Inside a drone's slide-in battery, two soft lithium pouch cells stand on end above the power socket. They need a floor, and the socket needs backing when the aircraft's blades push into it.

Heights count from the outside of the case's nose; positions from the case's middle.

- Cells: two, side by side, each 30 x 9.6 mm at the end, with 2 mm corners, and 29 g. Their ends may stand no higher than 9.2 mm, and must not be dented.
- Support: two case ribs, 0.9 mm wide, running the long way at 7 mm each side of the middle, tops at 7.8 mm.
- Socket: 14 x 5 mm, its inner end at 7.0 mm, centred 2.5 mm off the middle across the short side.
- Case inside: 34 x 20.5 mm, with 2 mm corners.
- Leads 1.3 mm thick pass at both narrow ends, 15.3 to 16.7 mm from the middle.
- Push on the socket: up to 10 N.
- The material next to the cells must not feed a fire.
- 200,000 a year.

Pouch cells have no hard shell, so the tray supports the whole of both ends. It is a flat plate, 30 x 19.8 mm and 1.2 mm thick. Lying on the ribs, it brings the cells to 9.0 mm. Its length stops at the cells' own width, which leaves the leads their way at both ends, and its 2 mm corners follow the cells'.

Under the plate a block of 16 x 7 mm reaches down round the end of the socket. Its pocket is 1 mm deep and 0.1 mm larger than the socket, with a flared mouth to find it. The push of the blades goes into a floor 2 mm thick there, and from it into the glue on the ribs: at most 6.8 N on the nearer rib, or 0.25 N/mm² over 27 mm², which is little for glue. What the plate's slight bending passes on meets the cells' broad ends rather than one spot.

It is moulded in flame-retardant PC-ABS. The shape draws straight out of a two-part mould, with an edge gate on a long side. Glue holds tray, cells and socket together, and the tray on the case's ribs.

CAD program (build123d, mm):

```python
"""Cell tray. A floor under the whole end of both cells; a pocket below it carries the socket and backs it against the blades"""

import math
from build123d import *

CELL = (30, 9.6, 54)
CELL_Z = 9
TRAY_T = 1.2
PACK_SOCKET = (14, 5, 7)
CONTACT_OFFSET = -2.5


def lean(height, degrees=1):
    return abs(height) * math.tan(math.radians(degrees))


def pad(xs, ys, root, tip, r=0, draft=1):
    """A rib, pad or pocket along z: xs by ys at its tip, with corner radius r, and wider toward its root."""
    wires = []
    for z, more in ((root, lean(tip - root, draft)), (tip, 0)):
        face = Face.make_rect(abs(xs[1] - xs[0]) + 2 * more, abs(ys[1] - ys[0]) + 2 * more, Plane((sum(xs) / 2, sum(ys) / 2, z)))
        wires.append((face.fillet_2d(r + more, face.vertices()) if r else face).outer_wire())
    return Solid.make_loft(wires, ruled=True)


def span(size, middle=0):
    return middle - size / 2, middle + size / 2


wide, high, deep = PACK_SOCKET
with BuildPart() as tray:
    add(pad(span(CELL[0]), span(2 * CELL[1] + 0.6), CELL_Z, CELL_Z - TRAY_T, 2))
    add(pad(span(wide + 2), span(high + 2, CONTACT_OFFSET), CELL_Z - TRAY_T, deep - 1))
    add(pad(span(wide + 0.1), span(high + 0.1, CONTACT_OFFSET), deep - 1.1, deep, draft=10), mode=Mode.SUBTRACT)

result = tray.part
```
